At each corner of a robot's portal frame a post stands between a sill and a roof rail, 1,059.5 mm apart. Both are 40 mm wide and have a hole for an M8 screw on the post's centre line, whose end reaches 22 mm into the post. Measured from the sill's top, a 40 mm square ledge butts against the post's inner side, centred at 593.5 mm, with an M8 thread in its end. A cover sheet is fixed to the outer end face at 153.5 and 533.5 mm, and another to the flank at 593.5 mm. The post's share of the gantry's thrust is 75 N sideways at the ledge. It stands in damp tunnel air, and 40 posts are wanted each year.

Everything around the post is 40 mm wide and must be squared and then clad, which suits 40 x 40 mm slot profile. It is sawn to 1,059.5 mm and anodised. The slots take the cover sheets' nuts at any height, so those fixings need no drilling.

Both ends are tapped M8 in the profile's own core, 28 mm deep for the 22 mm of screw. The sideways share gives 75 x 0.594 = 45 Nm at the foot. A screw tightened to 10 kN, 20 mm from the post's edge, resists tipping to about 200 Nm.

At 593.5 mm a 9 mm hole crosses the profile for the ledge's screw. It is opened to 14 mm through the slot's lips, so that the head lies on the slot's floor, below the surface, and the end cover still sits flat.

The model, in FreeCAD:

```python
"""Outer upright.

z is measured from the floor, and the sill's top lies at z = 916.5; x points to the outer end face.
"""

import FreeCAD as App
import Part
from FreeCAD import Vector

X, Z = Vector(1, 0, 0), Vector(0, 0, 1)
CLEAR = {2.5: 2.9, 3: 3.4, 4: 4.5, 5: 5.5, 6: 6.6, 8: 9, 12: 13.5}
TOP = 875
DECK_T = 1.5
DECK_Z = TOP + DECK_T
PROFILE, SLOT, SLOT_LIP, SLOT_FLOOR, CORE, CORE_TAP, PROFILE_VOID = 40, 8.2, 4.3, 12, 6.8, 28, 5.5
CORNER_R = 4
LEDGE_Z = 1510
ROOF_RAIL_Z = 2016


def hole(shape, place, up, d, depth):
    """Cut a hole that starts at place and goes down against up."""
    return shape.cut(Part.makeCylinder(d / 2, depth, place, up * -1))


def profile_outline():
    """Outline of the slot 8 profile, 40 x 40."""
    half = PROFILE / 2
    flat = half - CORNER_R
    flank = [(SLOT / 2, half), (SLOT / 2, half - SLOT_LIP), (10, half - SLOT_LIP), (10, 11.4), (6.6, half - SLOT_FLOOR)]
    points = [(-flat, half)] + [(-u, v) for u, v in flank] + flank[::-1] + [(flat, half)]
    side = Part.makePolygon([Vector(u, v, 0) for u, v in points]).Edges
    middle = flat + CORNER_R * 0.5 ** 0.5
    side.append(Part.Arc(Vector(flat, half, 0), Vector(middle, middle, 0), Vector(half, flat, 0)).toShape())
    edges = []
    for turn in (0, -90, -180, -270):
        edges += [edge.rotated(Vector(0, 0, 0), Z, turn) for edge in side]
    return Part.Wire(edges)


def slot_profile(z0, z1):
    length = z1 - z0
    body = Part.Face(profile_outline()).extrude(Vector(0, 0, length))
    body.translate(Vector(0, 0, z0))
    void = PROFILE / 2 - 5
    bores = [Part.makeCylinder(CORE / 2, length, Vector(0, 0, z0))]
    for x in (-void, void):
        for y in (-void, void):
            bores.append(Part.makeCylinder(PROFILE_VOID / 2, length, Vector(x, y, z0)))
    return body.cut(bores)


def joint_holes(shape, place, up, through=PROFILE, sunk=SLOT_LIP):
    """For an M8 screw into the core of the next profile; its head lies on the floor of the slot."""
    shape = hole(shape, place, up, CLEAR[8], through)
    return hole(shape, place, up, 14, sunk)


def upright(z0, z1):
    shape = slot_profile(z0, z1)
    shape = hole(shape, Vector(0, 0, z1), Z, 8, CORE_TAP)
    return hole(shape, Vector(0, 0, z0), Z * -1, 8, CORE_TAP)


piece = upright(DECK_Z + PROFILE, ROOF_RAIL_Z - PROFILE)
piece = joint_holes(piece, Vector(PROFILE / 2, 0, LEDGE_Z), X)

result = piece
Part.show(result)
```
